A foot pedal that locks a caster by pushing a sprung leaf down. Positions are from its pivot axis; "ahead" is toward the caster's middle.
- Pivot: 5 mm rivet between ears 23 mm apart.
- Leaf: rocks about an axis 26 mm ahead at the same height, and must go down 7.2 degrees and stay there. Its crease is 5.7 mm ahead and 4.3 mm below, with a steep face behind. Two windows, 6.2 mm wide, lie 8 mm either side of the middle.
- Fixed deck: underside 7 mm above the axis, ending 16 mm ahead. A tongue 8.8 mm wide continues to 12 mm ahead, its top 9.5 mm above.
- Foot: locks with 150 N at most, can also release it, and may stamp with 300 N.
- Nothing beyond 46 mm behind the axis.
- 200,000 a year.

A short cam under a long pad gives the foot its leverage. The pad reaches 32.5 mm behind the rivet, while the cam's nose is centred only 7.6 mm from it. In 30 degrees the nose rides from the leaf's steep face over the crease and past centre, so the leaf itself holds the pedal down.

Two hooks then rise through the windows and stop under the deck. A 300 N stamp gives 300 × 32.5 / 17.5 = 560 N there, about 19 MPa. Released, the hollow between the hooks rests on the tongue. When down, the pad's front end is still about 7 mm ahead of the rivet, where a shoe can tread it back.

It is moulded in PA6-GF30. Side pockets leave a 1.8 mm middle web, and more pockets open below. The nose has no draft, so it bears along its length. The 5.2 mm bore has a straight land in the middle. Three ribs give grip.

The model, in CadQuery:

```python
"""Pedal."""

import math

import cadquery as cq

DECK_Z = 88
PEDAL_PIVOT = (68.5, 78.5)
FORK_T = 2.5
RIVET_D = 5
PEDAL_W, PEDAL_TOP, PEDAL_END, PEDAL_EDGE, PEDAL_CORNER, DRAFT = 22.2, 11.5, 32.5, 1.2, 4.5, 1
PEDAL_TRAVEL = 30
PEDAL_BORE = RIVET_D + 0.2
LAND = 5.5
PAD = [(-15, 4, 3), (-15, PEDAL_TOP, 1.6), (PEDAL_END, PEDAL_TOP, 1.6), (PEDAL_END, 7.5, 1.6), (13.3, 5.2, 14)]
CAM = [(7.7, -7.4, 1.6), (3.5, -8.6, 6), (-3.3, -8.9, 1.6), (-5.2, -4.2, 6)]
NOSE, NOSE_R, NOSE_L = (-2.5, -7.2), 1.7, 20.6  # has no draft, so that it bears along its length
HOOK_Z = DECK_Z - FORK_T - PEDAL_PIVOT[1]
HOOK = [(-19.8, HOOK_Z, 0.5), (-14.7, HOOK_Z, 2.5), (-9, 13), (-1, 4), (-5.2, 2.5), (-15.6, 1.6, 3), (-19.8, 5, 1)]  # as it stands with the pedal down
POCKET = [(2.5, 8.3, 1), (20, 8.3, 0.8), (11.5, 4, 15), (6.5, -4.1, 0.8), (4.1, -2.3, 0.8), (4.8, 1.5, 5)]
GRIP_X, GRIP_L, GRIP_R, GRIP_H = (-9.5, 20, 26), 18, 1.8, 0.6
PEDAL_WEB, HOOKS_W, HOLLOW_W, CORE_W = 1.8, 20.4, 11.4, 16.6
HOLLOW = [(-22, 9.6), (0, 9.4, 1), (0, 4.8, 1), (-5, 4.6, 4.5), (-5.8, -7), (-22, -7.2)]
UNDER_CORES = [(2.6, 4.4, -5.2), (24.9, 10, 8.8)]  # middle, length, ceiling


def rounded(corners):
    """The outline on XZ through a closed list of corners (x, z, radius)."""
    points = [cq.Vector(*c[:2]) for c in corners]
    arcs = []
    for i, corner in enumerate(points):
        back = (points[i - 1] - corner).normalized()
        ahead = (points[(i + 1) % len(points)] - corner).normalized()
        run = sum(corners[i][2:]) / math.tan(back.getAngle(ahead) / 2)
        arcs.append((corner + back * run, corner + ahead * run, run > 0))

    outline = cq.Workplane("XZ").moveTo(arcs[0][1].x, arcs[0][1].y)
    for start, end, is_round in arcs[1:] + arcs[:1]:
        outline = outline.lineTo(start.x, start.y)
        if is_round:
            outline = outline.tangentArcPoint((end.x, end.y), relative=False)
    return outline.close()


def cored_bore(d, ends):
    """A moulded bore along y: a straight land about y = 0, and draft toward both ends."""
    low, high = [(d / 2 + 0.01 * (abs(y) - LAND / 2), y) for y in ends]
    return (
        cq.Workplane("XY")
        .polyline([(0, ends[0]), low, (d / 2, -LAND / 2), (d / 2, LAND / 2), high, (0, ends[1])])
        .close()
        .revolve(360, (0, 0, 0), (0, 1, 0))
    )


def round_bar(x, z, r, length):
    """A bar along y with ball ends."""
    s = r * math.sqrt(0.5)
    straight = length / 2 - r
    return (
        cq.Workplane("XY", origin=(x, 0, z))
        .moveTo(0, -length / 2)
        .threePointArc((s, -straight - s), (r, -straight))
        .lineTo(r, straight)
        .threePointArc((s, straight + s), (0, length / 2))
        .close()
        .revolve(360, (0, 0, 0), (0, 1, 0))
    )


def pedal_hollow():
    """The room between the hooks, open to the front; its ceiling rests on the fork's tongue."""
    mouth, back = HOLLOW[0][0], HOLLOW[1][0] + 1
    wide = HOLLOW_W / 2
    narrow = wide - (back - mouth) * math.tan(math.radians(DRAFT))
    plan = (
        cq.Workplane("XY")
        .polyline([(mouth, -wide), (back, -narrow), (back, narrow), (mouth, wide)])
        .close()
        .extrude(PEDAL_TOP, both=True)
    )
    return rounded(HOLLOW).extrude(PEDAL_W, both=True).intersect(plan)


def pedal_core(x, length, z):
    """A pocket under the cam or under the pad."""
    return (
        cq.Workplane("XY", origin=(x, 0, -10))
        .placeSketch(cq.Sketch().rect(length, CORE_W).vertices().fillet(1.2))
        .extrude(z + 10, taper=DRAFT)
        .faces(">Z")
        .edges()
        .fillet(0.8)
    )


def pad_corners(spare=0.1):
    """A block just larger than the pedal, which rounds the pad's rear corners."""
    return (
        cq.Workplane("XY", origin=(0, 0, PEDAL_TOP + spare))
        .rect(2 * (PEDAL_END + spare), PEDAL_W + 2 * spare)
        .extrude(-2 * PEDAL_TOP)
        .edges("|Z")
        .fillet(PEDAL_CORNER)
        .faces(">Z")
        .edges()
        .fillet(2)
    )


# the side pocket, which leaves half the web
web = cq.Workplane("XZ").rect(4 * PEDAL_END, 4 * PEDAL_END).extrude(PEDAL_WEB / 2)
pocket = (
    rounded(POCKET)
    .extrude((PEDAL_W + PEDAL_WEB) / 2, taper=-DRAFT)
    .cut(web)
    .faces(">Y")
    .edges()
    .fillet(0.6)
)

hook = (
    rounded(HOOK)
    .extrude(HOOKS_W / 2, taper=DRAFT / 2)
    .rotate((0, 0, 0), (0, -1, 0), PEDAL_TRAVEL)
)

# one half, then both
pedal = (
    rounded(PAD + CAM)
    .extrude(PEDAL_W / 2, taper=DRAFT)
    .faces("<Y")
    .edges()
    .fillet(PEDAL_EDGE)
    .cut(pocket)
    .intersect(pad_corners())
    .union(hook)
    .mirror("XZ", union=True)
    .cut(cored_bore(PEDAL_BORE, (-PEDAL_W / 2, PEDAL_W / 2)))
)

pedal = pedal.union(round_bar(*NOSE, NOSE_R, NOSE_L))
for x in GRIP_X:
    pedal = pedal.union(round_bar(x, PEDAL_TOP + GRIP_H - GRIP_R, GRIP_R, GRIP_L))

pedal = pedal.cut(pedal_hollow())
for x, length, z in UNDER_CORES:
    pedal = pedal.cut(pedal_core(x, length, z))

result = pedal
```
